This part closes a robot's shoulder drum and carries the shaft that lifts an arm. Angles are from straight ahead, about the shaft.
- Drum tube: 116 mm bore.
- Shaft bearings: two, 10 × 22 × 6 mm, with 25 × 1.5 mm flanges.
- Pinion bush: 14 mm outside, 41 mm behind the shaft.
- Three 9 mm pillars on a 48 mm radius, at 0° and ±98°. They end 2 mm beyond the inner face and take M4 screws.
- A 4 mm pin on the arm's gear sweeps at 23 mm radius; M4 cap screws at ±76.5° must stop it. It meets their 7 mm heads at about ±63°.
- Two limit switches hang inside, each on two M3 screws: radius 36.5 mm at ±63°, and 38.2 mm at ±48.6°. They need 0.7 mm of adjustment from outside.
- 19 mm is free behind the inner face.
- The arm hangs 18 N, 81 mm outboard; the gear adds 167 N.
- Two a year.

The overhung arm tips the shaft, so the bearings want distance between them. A plain 6 mm plate would leave almost none. I add a hub, 32 mm across and 15.5 mm long, on the inside. With a bearing in each end their centres are 18.5 mm apart, and the arm's weight loads the outer one with about 100 N, the gear with about 260 N more at its peak. Hub, flange and shim use 17.5 of the 19 mm.

Hub and bearing bore, 21.99 mm for a light press, are turned in one chucking from 6061. The rim, at 115.85 mm, slides into the tube. The bush's hole and the three 2 mm deep pillar seats are bored in one set-up, since they fix the gear centres and the line to the motor.

The stops are tapped M4 holes. The switch screws pass through 4.5 mm holes, which let an M3 screw move 0.75 mm either way.

CAD program (CadQuery, mm):

```python
"""End plate."""

import math
import cadquery as cq

LEAD = 0.3  # lead-in on turned edges and seats
CLEAR = {2: 2.4, 2.5: 2.9, 3: 3.4, 4: 4.5, 5: 5.5}  # ISO 273 clearance holes
SNUG = 0.01
DRUM_D = 120
DRUM_WALL = 2
PILLAR_D = 9
PILLAR_R = 48
PILLAR_SEAT = 2  # the pillars stand in bored seats, which keep this plate in line with the one that carries the motor
OUTER_PILLARS = (0, 98, -98)
PLATE_T = 6
DRUM_BORE = DRUM_D - 2 * DRUM_WALL
END_PLATE_D = DRUM_BORE - 0.15
LIFT_BEARING = (10, 22, 6, 25, 1.5)  # F6900ZZ
END_HUB_D, END_HUB_L = 32, 15.5
LIFT_SEAT = LIFT_BEARING[1] - SNUG
CAM_REACH = 22
CAM_TRIP = 9
SWITCH_PITCH = 9.5
SWITCH_PRESSED = 14.4
ROLLER_X = 7
SWITCH_SET_HOLE = 4.5
MODULE = 1
PINION_TEETH, LIFT_TEETH = 18, 64
LIFT_CENTRES = MODULE * (PINION_TEETH + LIFT_TEETH) / 2
LIFT_DOWN, LIFT_UP = 40, 75  # fully down, the outstretched tips reach the floor
LIFT_HALF = (LIFT_UP + LIFT_DOWN) / 2
STOP_R, STOP_ANGLE = 23, LIFT_HALF + 19  # the pin meets a screw's head 5 degrees after the switch trips
LIFT_BUSH = (12, 14, 9, 20)  # flanged plastic bush: bore, outside, length, flange
Z = (0, 0, 1)


def polar(r, angle):
    return r * math.cos(math.radians(angle)), r * math.sin(math.radians(angle))


LIMIT_SEATS = [
    cq.Location((0, 0, 0), Z, k * (LIFT_HALF + CAM_TRIP))
    * cq.Location((CAM_REACH + SWITCH_PRESSED, -k * ROLLER_X, 0), Z, 90 * k)
    for k in (1, -1)
]  # the rollers trail
SWITCH_HOLES = [(s * SWITCH_PITCH / 2, 0, 0) for s in (-1, 1)]
LIMIT_SCREWS = [(seat * cq.Location(p)).toTuple()[0] for seat in LIMIT_SEATS for p in SWITCH_HOLES]
PILLARS = [polar(PILLAR_R, a) for a in OUTER_PILLARS]

hub = cq.Workplane("XY").circle(END_HUB_D / 2).extrude(-END_HUB_L).faces("<Z").edges().chamfer(LEAD)
pillar_seats = cq.Workplane("XY").pushPoints(PILLARS).circle(PILLAR_D / 2).extrude(PILLAR_SEAT)

plate = (
    cq.Workplane("XY")
    .circle(END_PLATE_D / 2)
    .extrude(PLATE_T)
    .edges("%CIRCLE")
    .chamfer(LEAD)
    .union(hub)
    .faces(">Z")
    .workplane(origin=(0, 0, 0))
    .hole(LIFT_SEAT)
    .edges(cq.selectors.RadiusNthSelector(0))
    .chamfer(LEAD)
)

plate = (
    plate.faces(">Z")
    .workplane(origin=(0, 0, 0))
    .pushPoints([(-LIFT_CENTRES, 0)])
    .hole(LIFT_BUSH[1], PLATE_T)
    .pushPoints(PILLARS)
    .hole(CLEAR[4], PLATE_T)
    .cut(pillar_seats)
    .pushPoints([polar(STOP_R, s * STOP_ANGLE) for s in (-1, 1)])
    .hole(4, PLATE_T)
    .pushPoints(LIMIT_SCREWS)
    .hole(SWITCH_SET_HOLE, PLATE_T)
)

result = plate
```
